Three soft mounts carry the drive of a small centrifuge that runs at 2,000 to 10,000 rpm. With 10,000 units a year, 30,000 are needed.

Heights are taken upward from the lower end of a fixed post, which points down through the mount.

- Post: 5.9 mm across at its end and 6.1 mm at the plate. A screw with an 11 mm washer closes the end and carries the mount.
- Motor plate: 2 mm thick, underside at 9.5 mm, with a 10.6 mm hole round the post. The mount must hold it up and keep it from lifting off.
- Room: a ceiling at 14.7 mm; the motor's side is 8.6 mm from the post's axis.
- Load: the three share 0.35 kg, loaded rotor included.
- Sideways resonance must lie below 1,000 rpm, half the lowest running speed.
- The plate needs 1.4 mm of free movement to any side.
- Mounts are fitted to the plate by hand, before the posts enter them.

To keep 0.35 kg below 1,000 rpm the mounts must be very soft sideways. A solid bush between post and plate would be far too stiff, so each mount is a hollow barrel, 14.2 mm across at its belly, where the wall is 0.8 mm thick. In silicone of 40 Shore A it should give 0.9 N/mm, an estimate still to be tested. Three then resonate at √(2,700 / 0.35) = 88 rad/s, or 840 rpm.

The foot is 1.5 mm thick. Its 5.8 mm bore grips the post, and it rests on the washer. The plate sits in a groove at the top, between lips that overlap its hole by 1 mm all round. The upper lip folds through the hole by hand because the barrel is hollow. Inside the groove the bore is 9 mm, which leaves the post just over 1.4 mm to each side.

It is compression moulded, parted at the belly. Above the belly the mould also splits lengthwise, because the groove would lock a one-piece half to the mount. The 12.6 mm core comes out through the 9 mm mouth, a stretch of 40% that silicone takes.

CAD program (OpenSCAD, mm):

```openscad
// Isolator.
// A hollow barrel of 40 Shore A; an estimated 0.9 N/mm sideways puts the drive's sideways resonance near 840 rpm.
// The drive's other critical speeds, as in rocking, are meant to lie under 1,800 rpm.

$fn = 96;

MOTOR_Z = 63;
PLATE_T = 2;
MOUNT_HOLE = 10.6;
POST_D = 6.2;
POST_Z = 53.5;
ISOLATOR_D = 14.2;
ISOLATOR_WALL = 0.8;
ISOLATOR_BELLY = 5.5;

// Points of the arc from a through b to c, for arcs that bulge towards +x.
function arc(a, b, c, steps = 32) =
    let (
        d = 2 * (a.x * (b.y - c.y) + b.x * (c.y - a.y) + c.x * (a.y - b.y)),
        m = [
            (a * a * (b.y - c.y) + b * b * (c.y - a.y) + c * c * (a.y - b.y)) / d,
            (a * a * (c.x - b.x) + b * b * (a.x - c.x) + c * c * (b.x - a.x)) / d
        ],
        radius = norm(a - m),
        from = atan2(a.y - m.y, a.x - m.x),
        to = atan2(c.y - m.y, c.x - m.x)
    )
    [for (i = [0 : steps])
        let (t = from + (to - from) * i / steps)
        m + radius * [cos(t), sin(t)]];

module isolator() {
    r = ISOLATOR_D / 2;
    neck = MOUNT_HOLE / 2;
    bore = POST_D / 2 - 0.2;
    seat = MOTOR_Z - POST_Z;
    throat = neck - ISOLATOR_WALL;
    top = seat + PLATE_T + 1.2;

    rotate_extrude()
        polygon(concat(
            [[bore, 1.5], [bore, 0], [neck, 0]],
            arc([neck, 1], [r, ISOLATOR_BELLY], [neck + 1, seat]),
            [
                [neck, seat],
                [neck, seat + PLATE_T],
                [neck + 1, seat + PLATE_T],
                [neck + 1, top],
                [throat, top]
            ],
            arc([throat, seat - 0.4], [r - ISOLATOR_WALL, ISOLATOR_BELLY - 0.2], [throat, 1.5])
        ));
}

isolator();
```
